- Closes the front of a picking robot's top frame and carries a camera light.
- Datum: the frame's centre line, right positive, seen from the front.
- Side beams: 76 mm square steel tube, met at right angles at both ends. Width over the outer corners is 1,000 mm.
- A 76 mm square post stands under each corner.
- Light: its flat hanger lies against the underside and is held by two M6 screws at 41 and 121 mm, midway across the beam. Each is pulled with up to 40 N.
- Light's lead: two M4 clip screws on top, at 70 and 330 mm.
- There is no access to the inside once the frame is welded.
- Shaking from the robot; wet at times.
- Quantity: 30 a year.

Nobody can hold a nut inside the closed frame, so the beam itself must take the threads. A 6 mm wall gives an M6 screw one diameter of thread, ample for 40 N, and an M4 one and a half.

The section is therefore 76 mm square steel tube with a 6 mm wall, flush with the side beams. It is sawn to 1,000 mm with a 45° mitre at each end, so no open tube end faces the wet hall.

The two M6 holes go through the bottom wall only and the two M4 holes through the top wall only. The beam is welded in and painted with the frame, with the threads masked.

The part in FreeCAD (millimetres):

```python
"""Front beam. Its front is at +y, so x runs to the left seen from there, and the brief's places have their signs changed."""

import FreeCAD as App
import Part
from FreeCAD import Vector

TUBE, TUBE_WALL, TUBE_R = 76, 6, 9
FRAME_W = 1000
LIGHT_AT = (81, -615)
HANGER_BOLTS = 80
FRONT_CLIPS = (70, 330)


def round_bar(d, x, z0, z1):
    return Part.makeCylinder(d / 2, abs(z1 - z0), Vector(x, 0, min(z0, z1)))


def rounded_bar(length, side, r):
    bar = Part.makeBox(length, side, side, Vector(-length / 2, -side / 2, -side / 2))
    return bar.makeFillet(r, [e for e in bar.Edges if e.BoundBox.XLength > length / 2])


def mitred_beam(length, holes):
    """Along x, its long side at +y. A hole is (diameter, x, wall): 1 is the top wall, -1 the bottom one."""
    outer = rounded_bar(length + 2, TUBE, TUBE_R)
    inner = rounded_bar(length + 2, TUBE - 2 * TUBE_WALL, TUBE_R - TUBE_WALL)
    outline = Part.makePolygon([
        Vector(-length / 2 + TUBE, -TUBE / 2, -TUBE),
        Vector(length / 2 - TUBE, -TUBE / 2, -TUBE),
        Vector(length / 2 + 1, TUBE / 2 + 1, -TUBE),
        Vector(-length / 2 - 1, TUBE / 2 + 1, -TUBE),
        Vector(-length / 2 + TUBE, -TUBE / 2, -TUBE),
    ])
    mitres = Part.Face(outline).extrude(Vector(0, 0, 2 * TUBE))
    beam = outer.cut(inner).common(mitres)
    for d, x, wall in holes:
        beam = beam.cut(round_bar(d, x, 0, wall * TUBE))
    return beam


FRONT_BEAM_TAPS = [(6, -LIGHT_AT[0] + s * HANGER_BOLTS / 2, -1) for s in (-1, 1)] + [(4, -x, 1) for x in FRONT_CLIPS]

result = mitred_beam(FRAME_W, FRONT_BEAM_TAPS)
Part.show(result)
```
